A drone's carbon propeller sits on its motor and needs a clamping piece on top. The hub is 17 mm across and 3.5 mm thick. The motor's 3.96 mm pilot goes through its centre and ends 2 mm above it. Two M3 threads in the motor, 12 mm apart and 5 mm deep, take screws with 5.5 mm heads. Thrust pulls the propeller up off the motor with as much as 12 N, and the motor turns it with up to 0.14 N·m. The piece spins with the rotor in damp, dusty air. Forty a year.

The screw heads reach 8.75 mm from the axis, but the hub ends at 8.5, so bare heads would overhang its edge and press on small spots of carbon. A disc 19 mm across supports them fully and spreads the clamping over the whole hub.

It is 2 mm aluminium 5052-H32, laser cut, which suits a flat part with three holes. Tumbling takes off the burrs and anodising protects it from the damp. At 2 mm its top is flush with the pilot's end, and a 10 mm screw still has 4.5 mm in the thread.

The 4.3 mm bore clears the pilot, so the propeller alone is centred by it. The screw holes are 3.4 mm. The shape is symmetrical, which keeps the rotor's balance.

CAD program (build123d, mm):

```python
"""Propeller washer."""

from build123d import *

M3_CLEAR = 3.4
SEAT_D = 18
PROP_SCREWS = 12
PROP_BORE = 4
PROP_WASHER_T = 2
PROP_HOLES = [(-PROP_SCREWS / 2, 0), (PROP_SCREWS / 2, 0)]

with BuildPart() as washer:
    with BuildSketch():
        Circle(SEAT_D / 2 + 0.5)
        Circle(PROP_BORE / 2 + 0.15, mode=Mode.SUBTRACT)
        with Locations(*PROP_HOLES):
            Circle(M3_CLEAR / 2, mode=Mode.SUBTRACT)
    extrude(amount=PROP_WASHER_T)

result = washer.part
```
